A lamp has four friction joints, and this part closes and adjusts each one: 8,000 a year. Its top stays in view. Datum: the underside that presses on the springs.

- Below it are two disc springs, 18 mm across with 8.2 mm bores. The upper one bears with its inner edge. They push back with up to 1,200 N.
- On the axis stands a fixed steel pin with an M4 thread, 12 mm deep. Its end lies 0.5 to 1.1 mm below the datum and must not be touched.
- The part sits in a pocket 18.5 mm across, at the top of a joint rounded to 18 mm radius, or 24.5 mm in one of the four. The joint's outline would close 3.4 to 4.0 mm above the datum, as the springs are not pressed alike in all four.
- The owner adjusts it with a flat screwdriver, blade 1.6 x 10 mm, at up to 1.3 N·m.
- Tone to match aged brass.

Head and thread are one piece. The head is 18 mm across, covers the springs and is domed to 18 mm radius and 3.6 mm high, so it completes the outline of three joints to within 0.5 mm, and nearly that of the fourth.

The slot is 1.7 mm wide for the 1.6 mm blade and 2 mm deep, which leaves 1.6 mm of head beneath it. As the spring presses close to the shank, the head hardly bends.

The shank is M4, 9 mm long, and clears the bottom of the hole. Its thread relief, 3 mm across, is the weakest section. There 1,200 N gives 170 MPa of tension, and the full 1.3 N·m would add 245 MPa of shear, about 460 MPa combined. That rules out soft free-cutting steel. I turn it from 42CrMo4, mill the slot, then harden and temper it to 32 HRC. Brass plating, darkened afterwards to the aged tone, gives the colour.

The model, in CadQuery:

```python
"""Draw screw. Its domed head completes the knuckle."""

import cadquery as cq

POCKET_L = 8.5
HEAD_D = 18
SPRING_ROOM = 2.4
KEYED_T = 2.5
DRAW_THREAD = 4
DRAW_L = 9
DRAW_RELIEF = (3, 1.6)
SLOT_W, SLOT_L = 1.7, 2  # for a blade ISO 2380 1.6 x 10
KNUCKLE_D = 36
HEAD_H = POCKET_L - KEYED_T - SPRING_ROOM


def stud(d, length, relief):
    """Corners (r, z) of a threaded end below a shoulder at z = 0, from tip to shoulder."""
    r, root, tip = d / 2, relief[0] / 2, -length
    return [(root, tip), (r, tip + r - root), (r, -relief[1] - r + root), (root, -relief[1]), (root, 0)]


r = KNUCKLE_D / 2
dome = cq.Workplane("XY", origin=(0, 0, HEAD_H - r)).sphere(r)
head = cq.Workplane("XY").circle(HEAD_D / 2).extrude(r).intersect(dome)
shank = (
    cq.Workplane("XZ")
    .polyline([(0, -DRAW_L), *stud(DRAW_THREAD, DRAW_L, DRAW_RELIEF), (0, 0)])
    .close()
    .revolve(360, (0, 0), (0, 1))
)
slot = cq.Workplane("XY", origin=(0, 0, HEAD_H - SLOT_L)).rect(2 * HEAD_D, SLOT_W).extrude(HEAD_H)

result = head.union(shank).cut(slot)
```
